A drone's flight controller board lies in a shallow tray and needs a lid. z = 0 is the tray's underside, and x and y start at its middle.

- Tray: 64 x 42 mm outside, 4 mm corners, 1.5 mm wall; its rim is at z = 5.6.
- Board: 60 x 38 mm, top face also at z = 5.6, with holes at (±26, ±15). It rests on posts of the tray and is otherwise loose.
- Screws: 2.2 mm tapping screws come up through tray and board, and end at z = 11.5.
- Plugs: at x = -14, 0 and 14 on both long sides, and in the middle of both short sides. Each needs 10.5 mm of width and 5.5 mm of height above the board.
- The board's barometer must feel the outside pressure.
- Keep below z = 30, under an outer cover.
- 12 a year.

The lid has to cover the board, hold it down and leave eight plugs free. At 12 a year I print it in PA12, which also takes tapping screws directly.

It repeats the tray's outline with the same 1.5 mm wall, so the two rims meet at z = 5.6. Four 5 mm pillars hang from the roof and end at the same height. When the screws are tightened, they clamp the board on the tray's posts, so it needs no fastening of its own. The pilot holes are 1.75 mm wide and 8 mm deep. The screws bite 5.9 mm and don't touch the bottom.

The roof lies at z = 20, which leaves 12.9 mm over the board for components. Each plug has an opening 10.5 x 5.5 mm that starts at the rim, so the lid can be lifted off upward past the sockets. Air reaches the barometer round the plugs.

The part in FreeCAD (millimetres):

```python
"""Controller lid."""

import FreeCAD as App
import Part
from FreeCAD import Vector

PILOT_22 = 1.75
BOARD_T = 1.6
FC_CASE = (64, 42, 20)
FC_WALL = 1.5
FC_BOARD_Z = 4
FC_HOLES = [(x, y) for x in (26, -26) for y in (15, -15)]
FC_PORT_XS, FC_PORT_W = (-14, 0, 14), 10.5


def both(half):
    return -half, half


def block(xs, ys, zs, r=0):
    """A block between limits, with the edges along Z rounded."""
    (x0, x1), (y0, y1), (z0, z1) = xs, ys, zs
    solid = Part.makeBox(x1 - x0, y1 - y0, z1 - z0, Vector(x0, y0, z0))
    if r:
        solid = solid.makeFillet(r, [e for e in solid.Edges if e.BoundBox.ZLength > 0.01])
    return solid


def rod(d, start, length):
    return Part.makeCylinder(d / 2, length, Vector(*start))


def controller_shell(zs, room):
    length, width, _ = FC_CASE
    outside = block(both(length / 2), both(width / 2), zs, r=4)
    inside = block(both(length / 2 - FC_WALL), both(width / 2 - FC_WALL), room, r=4 - FC_WALL)
    return outside.cut(inside)


low, (length, width, top) = FC_BOARD_Z + BOARD_T, FC_CASE

lid = controller_shell((low, top), (low, top - FC_WALL))
lid = lid.makeChamfer(1, [e for e in lid.Edges if e.CenterOfMass.z > top - 0.01])
for x in FC_PORT_XS:
    lid = lid.cut(block((x - FC_PORT_W / 2, x + FC_PORT_W / 2), both(width), (low, low + 5.5)))
lid = lid.cut(block(both(length), both(FC_PORT_W / 2), (low, low + 5.5)))
for at in FC_HOLES:
    lid = lid.fuse(rod(5, (*at, low), top - low - 1))
    lid = lid.cut(rod(PILOT_22, (*at, low), 8))

result = lid.removeSplitter()
Part.show(result)
```
